An air cylinder swings a gripper's 25 mm shaft through 49 degrees by means of this part, with up to 1,870 N of push and 225 N m of torque. On the shaft sits a bought taper clamp bush, 25 × 50 × 20 long and good for 400 N m, which must be centred by the part that it clamps; at 120 from the shaft's axis runs the centre of the cylinder's rod end, an eye 42 across whose ball is 23 wide with an 18 mm bore for a pin. The gripper works at 600 double strokes an hour, and 80 of these are wanted each year.

The clamp bush sets the hub. To carry 400 N m on 20 mm of the 25 mm shaft at 0.12 friction it must press there with at least 170 MPa, and so with 85 MPa on the hub's 50 mm bore. A 68 mm hub leaves a 9 mm wall, which then sees 285 MPa of hoop stress, and a fully tightened bush presses harder still. 6061 would yield at that, so I take 7075, which holds to about 450 MPa. The hub is 25 thick: 20 for the bush, and a 5 mm floor bored 25.1 that centres the crank on the shaft.

At the rod end a fork holds the pin on both sides, so the pin isn't bent as a cantilever. The slot is 23.2 for the 23 ball, and the fork is 45 over its cheeks. The pin presses on them with 1,870 / (2 × 10.9 × 18) = 4.8 MPa. The slot's floor lies 36 below the pin, 15 clear of the eye. Outline and bores are milled from one side, the slot on edge.

The model, in CadQuery:

```python
"""Crank."""

import math
import cadquery as cq

LEAD_IN = 0.5  # chamfer on the bores' mouths


def polar(radius, degrees):
    return radius * math.cos(math.radians(degrees)), radius * math.sin(math.radians(degrees))


SHAFT_D = 25
BUSH_D = 50
BUSH_L = 20
HUB_PILOT = SHAFT_D + 0.1  # the hub's floor centres it on the shaft, and stops the bush
CRANK_R = 120
CRANK_HUB = 34
CRANK_TOP = 20
CRANK_T, FORK_T, FORK_GAP, FORK_FROM, FORK_FLOOR, FORK_FILLET = 25, 45, 23.2, 62, 84, 6
PIN_D = 18


def mouths(part, d, length):
    return part.edges("%CIRCLE").filter(
        lambda e: abs(2 * e.radius() - d) < 0.01 and abs(e.Center().z) > length / 2 - 0.1
    ).vals()


def crank_outline():
    lean = math.degrees(math.asin((CRANK_HUB - CRANK_TOP) / CRANK_R))
    (a, b), (c, d) = polar(CRANK_HUB, lean), polar(CRANK_TOP, lean)
    return (
        cq.Workplane("XY")
        .moveTo(-a, b)
        .threePointArc((0, -CRANK_HUB), (a, b))
        .lineTo(c, CRANK_R + d)
        .threePointArc((0, CRANK_R + CRANK_TOP), (-c, CRANK_R + d))
        .close()
    )


step, top = (FORK_T - CRANK_T) / 2, CRANK_R + CRANK_TOP
half = [(-CRANK_HUB, CRANK_T / 2), (FORK_FROM - step, CRANK_T / 2), (FORK_FROM, FORK_T / 2), (top + 1, FORK_T / 2)]
side = (
    cq.Workplane("YZ")
    .polyline([(y, -z) for y, z in half] + half[::-1])
    .close()
    .extrude(CRANK_HUB + 1, both=True)
)
fork_slot = (
    cq.Workplane("XY", origin=(0, FORK_FLOOR, 0))
    .box(2 * (CRANK_HUB + 1), top + 1 - FORK_FLOOR, FORK_GAP, centered=(True, False, True))
    .edges("|X and <Y")
    .fillet(FORK_FILLET)
)

crank = (
    crank_outline()
    .extrude(FORK_T / 2, both=True)
    .intersect(side)
    .cut(fork_slot)
    .copyWorkplane(cq.Workplane("XY", origin=(0, 0, CRANK_T / 2)))
    .pushPoints([(0, 0)])
    .cboreHole(HUB_PILOT, BUSH_D, BUSH_L)
    .copyWorkplane(cq.Workplane("XY", origin=(0, 0, FORK_T / 2)))
    .pushPoints([(0, CRANK_R)])
    .hole(PIN_D)
)
crank = crank.newObject(
    mouths(crank, BUSH_D, CRANK_T) + mouths(crank, HUB_PILOT, CRANK_T) + mouths(crank, PIN_D, FORK_T)
).chamfer(LEAD_IN)

result = crank
```
